A crossed roller bearing carries the dial of an indexing machine, and its outer ring must be held firmly in a carrier from the rear. Datum: the bearing's rear face and the output axis; sizes in mm.

- Bearing outer ring: 310 outside, 280 at the race.
- The carrier's rear face lies 0.5 in front of the datum, with twelve tapped M8 holes on a 328 circle.
- The turning inner shoulder is 266 in diameter.
- A cam turns behind, 77 in radius at its middle and 80 from 30 to each side of it. Its axis crosses 230 from the output axis, 76 behind the datum.
- The assembled unit passes through a 360 bore.
- Rearward thrust, all on this part: 14.8 kN from the dial, 3.45 kN from the cam. Bearing tilt: 1,511 N m.
- It runs in oil and must come off for bearing changes.
- Quantity: 120 a year.

The dial's thrust tries to push the bearing out of its carrier, so twelve M8 screws hold the ring. Each sees 18.25 / 12 = 1.5 kN, and tilt adds 1.5 kN on the worst one, against about 9 kN of preload at 15 N m.

The front face is flat and touches only the bearing, because the carrier lies 0.5 mm farther forward. All the clamping force therefore reaches the outer ring. The 290 mm bore overlaps that ring by 10 mm and clears the turning shoulder by 12 mm.

The ring is 18 mm thick, which sinks the screw heads and leaves 9 mm beneath them. Its 352 mm outside passes the 360 mm bore. The rear edge comes close to the cam: a square corner would clear it by only about 1 mm, and the 3 mm chamfer raises that to about 3 mm.

Turned C45 is enough. Two M10 jacking holes press it off again.

The model, in CadQuery:

```python
"""Clamp ring. Z runs forward along the output axis, and the bearing's rear face, the brief's datum, lies at Z = 223."""

import cadquery as cq

GAP = 0.5
CLEARANCE = {8: 9, 10: 11}
JACK_D = 10
COUNTERBORE = {8: 15, 10: 18}
SINK = {8: 9, 10: 12.5}
BEARING_H = 223
OUTER_SHOULDER_D = 290
CLAMP_RING_D, CLAMP_RING_T, CLAMP_RING_CHAMFER, CLAMP_SCREWS = 352, 18, 3, (328, 12, 15)

screw_circle_d, screw_count, screw_start = CLAMP_SCREWS

# bears only on the outer ring, with a gap to the carrier
ring = (
    cq.Workplane("XY", origin=(0, 0, BEARING_H - CLAMP_RING_T))
    .circle(CLAMP_RING_D / 2)
    .circle(OUTER_SHOULDER_D / 2)
    .extrude(CLAMP_RING_T)
    .faces(">Z").edges().chamfer(GAP)
    .faces("<Z").edges(cq.selectors.RadiusNthSelector(0)).chamfer(GAP)
    .faces("<Z").edges(cq.selectors.RadiusNthSelector(-1)).chamfer(CLAMP_RING_CHAMFER)
)

ring = (
    ring.faces("<Z").workplane(origin=(0, 0, 0))
    .polarArray(screw_circle_d / 2, screw_start, 360, screw_count)
    .cboreHole(CLEARANCE[8], COUNTERBORE[8], SINK[8])
)

# Two M10 holes on a screw circle, to lift the piece and press it off its seat
ring = (
    ring.faces(">Z").workplane(origin=(0, 0, 0))
    .polarArray(screw_circle_d / 2, 90, 360, 2)
    .hole(JACK_D)
)

result = ring
```
